A heater lid turns on two short pivots, one at each side, and its wiring runs through them along the hinge's axis. One design should serve both sides; we need 6,000 a year.

Distances run outward along the axis from the instrument's centreline.

- Fixed plastic bearing: 65 to 75.1, bore 10.
- Lid lug, inner wall: 76.5 to 80, bore 10.
- Lug, outer wall: 93 to 96.5, bore 10. The pivot is pushed in from outside through this hole, which is plugged afterwards.
- The gap from 75.1 to 76.5 can be reached from the rear.
- A sleeved lead, 5 mm across, passes through and is twisted as the lid turns. It must not chafe.

The lid swings 99 degrees, 60,000 times in eight years, without lubrication. At worst someone lifts the 3.45 kg instrument by its open lid and holds it level. The 2.7 kg below the lid then hang about 140 mm in front of the axis and press the lid on its stop, 18 mm under the axis: 26 N × 140 / 18 = 200 N, about 100 N on each pivot. The pivot must not creep out sideways.

The pivot enters through a 10 mm hole, so it can have no head. It is a plain tube, 9.8 mm outside and 15.5 long, free by 0.1 mm all round in both bores. What keeps it in place is an E-clip, pushed on from the rear in the gap between bearing and lug.

The clip's groove is 8 mm across and 1.1 wide, 10.25 mm from the inner end, which puts it in that gap. The bore is 6.4, leaving the 5 mm lead 0.7 mm all round.

Under the groove the wall is only 0.8 mm, so I turned it from stainless 303, which cuts cleanly and does not rust. The stress there is small: 100 N over π/4 × (8² − 6.4²) = 18 mm² gives 6 MPa in shear, and its lever of 3 mm from the lug's wall adds about 10 MPa in bending.

Both ends have 0.5 mm chamfers outside, which lead the pivot into its holes. Inside, both mouths of the bore are rounded to a radius of 0.8 mm and polished. A 0.5 mm chamfer is not enough there: it leaves two corners of 135 degrees, on which the lead can chafe as it twists. Between the rounding and the outer chamfer, 0.4 mm of each end stays flat.

The part in OpenSCAD (millimetres):

```openscad
// Pivot. Free in bearing and lug; a clip in the gap between them keeps it.
// z = 0 is its inner end, 65 mm from the instrument's centreline; z points outward.

$fn = 96;

CHEEK_X = 76;
PIVOT_D = 10;

// hollow: the lid's leads run through them
PIVOT_X = 65;
PIVOT_L = 15.5;
PIVOT_BORE = 6.4;
E_CLIP_X = CHEEK_X - 0.7;

PIVOT_R = PIVOT_D / 2 - 0.1;
PIVOT_CHAMFER = 0.5;
PIVOT_MOUTH_R = 0.8;  // both mouths of the bore, polished: the lead twists on them

// groove for a DIN 6799 clip 8
GROOVE_D = 8;
GROOVE_W = 1.1;
GROOVE_Z = E_CLIP_X - PIVOT_X - 0.05;

// Half section of a ring, with its outer corners chamfered by c and its inner ones rounded to r.
module ring_profile(d, bore, height, c, r) {
    polygon(concat(
        [
            [d / 2 - c, 0],
            [d / 2, c],
            [d / 2, height - c],
            [d / 2 - c, height]
        ],
        [for (a = [90 : 5 : 180]) [bore / 2 + r * (1 + cos(a)), height - r * (1 - sin(a))]],
        [for (a = [180 : 5 : 270]) [bore / 2 + r * (1 + cos(a)), r * (1 + sin(a))]]
    ));
}

module pivot() {
    rotate_extrude()
        difference() {
            ring_profile(2 * PIVOT_R, PIVOT_BORE, PIVOT_L, PIVOT_CHAMFER, PIVOT_MOUTH_R);
            translate([GROOVE_D / 2, GROOVE_Z])
                square([(PIVOT_D - GROOVE_D) / 2, GROOVE_W]);
        }
}

pivot();
```
